A gripper's finger is swung by a gear segment on its pivot; two are needed a year. The pinion that drives it has 18 teeth of module 1, with a 20° pressure angle, and its axis is 31 mm away. The finger swings 32° and needs up to 6 N m at the pivot. The segment turns with an 8 mm pin and is fixed to the side of the finger link, which has two M3 threads 9.5 mm either side of the pivot. With the finger shut, the line through them points 20.5° to one side of the pinion's axis; opening turns it past that axis, to 11.5° on the other side. Between the link and the palm's cheek there are 6 mm. On the side away from the pinion, a pivot boss of 9 mm diameter stands 22 mm from the finger's axis, in the same plane. Indoor use, greased.

A centre distance of 31 mm with an 18-tooth pinion leaves 44 teeth for the wheel. A full wheel would have a 23 mm tip radius and hit the boss, whose edge is 17.5 mm away. The swing uses only 32/360 × 44 = 3.9 teeth, so I keep nine, which leaves whole teeth beyond the mesh at both ends.

The rest is a hub of 29 mm diameter. It clears the boss by 3 mm and leaves 1.6 mm of steel outside the countersunk M3 heads, which lie flush.

At 5.8 mm thick, the part runs with 0.2 mm of side play. The tooth force is 6 / 0.022 = 273 N, or roughly 120 MPa at the root. C45 carries that, and hardening protects the flanks. The blank is milled, then the teeth are hobbed and the bore is ground after hardening.

The part in OpenSCAD (millimetres):

```openscad
// Finger sector. As much of a wheel as the fingers' swing needs, so that it clears the pivot boss beside it

$fn = 192;
eps = 0.01;

M3 = 3;
M3_CLEAR = 3.4;
PIN_PLAY = 0.03;
GEAR_MODULE = 1;
GEAR_TEETH = 31;
GEAR_BACKLASH = 0.08;
GEAR_T = 5.8;
GEAR_SCREW_R = 9.5;
PINION_TEETH = 18;
SECTOR_CUT = 9;
SECTOR_HUB_D = 29;
SECTOR_TEETH = 2 * GEAR_TEETH - PINION_TEETH;
SECTOR_FILLET = 3.5;
KNUCKLE_D = 8;
FLANK_STEPS = 12;

function polar(radius, angle) = radius * [cos(angle), sin(angle)];

// Points of the arc from a through b to c.
function arc(a, b, c) =
    let (
        u = b - a,
        v = c - a,
        centre = a + [v.y * (u * u) - u.y * (v * v), u.x * (v * v) - v.x * (u * u)] / (2 * cross(u, v)),
        from = a - centre,
        to = c - centre,
        start = atan2(from.y, from.x),
        sweep = atan2(cross(from, to), from * to)
    )
    [for (i = [0 : FLANK_STEPS]) centre + polar(norm(from), start + sweep * i / FLANK_STEPS)];

// A hole up from z = 0, with a 45 degree lead at its mouth.
module hole(d, depth, lead = 0) {
    translate([0, 0, -eps])
        cylinder(d = d, h = depth + 2 * eps);
    if (lead > 0)
        translate([0, 0, -eps])
            cylinder(r1 = d / 2 + lead + eps, r2 = d / 2, h = lead + eps);
}

module countersink(m, clear, depth) {
    hole(clear, depth, (2.24 * m - clear) / 2);
}

// An involute spur gear of 20 degrees, with a tooth on +x.
module spur_outline(teeth) {
    pitch_r = GEAR_MODULE * teeth / 2;
    pitch = 360 / teeth;
    base_r = pitch_r * cos(20);
    tip_r = pitch_r + GEAR_MODULE;
    root_r = pitch_r - 1.25 * GEAR_MODULE;

    function half_tooth(radius) =
        let (
            pressure = acos(min(base_r / radius, 1)),
            involute = tan(20) - tan(pressure) + (pressure - 20) * PI / 180
        )
        ((PI * GEAR_MODULE / 2 - GEAR_BACKLASH) / (2 * pitch_r) + involute) * 180 / PI;

    function flank(k, side, radii) =
        let (p = [for (r = radii) polar(r, k * pitch + side * half_tooth(r))])
        arc(p[0], p[1], p[2]);

    polygon([
        for (k = [0 : teeth - 1])
            each concat(
                flank(k, -1, [root_r, pitch_r, tip_r]),
                flank(k, 1, [tip_r, pitch_r, root_r])
            )
    ]);
}

// A hub, and a fan that ends in the middle of a tooth gap on each side.
module sector_outline() {
    reach = GEAR_MODULE * SECTOR_TEETH; // well past the tips of the teeth
    half = SECTOR_CUT * 180 / SECTOR_TEETH;

    offset(r = -SECTOR_FILLET)
        offset(delta = SECTOR_FILLET) {
            circle(d = SECTOR_HUB_D);
            polygon([[0, 0], polar(reach, -half), polar(reach, half)]);
        }
}

difference() {
    linear_extrude(GEAR_T)
        intersection() {
            sector_outline();
            spur_outline(SECTOR_TEETH);
        }
    hole(KNUCKLE_D + PIN_PLAY, GEAR_T);
    for (x = [-GEAR_SCREW_R, GEAR_SCREW_R])
        translate([x, 0, 0])
            countersink(M3, M3_CLEAR, GEAR_T);
}
```
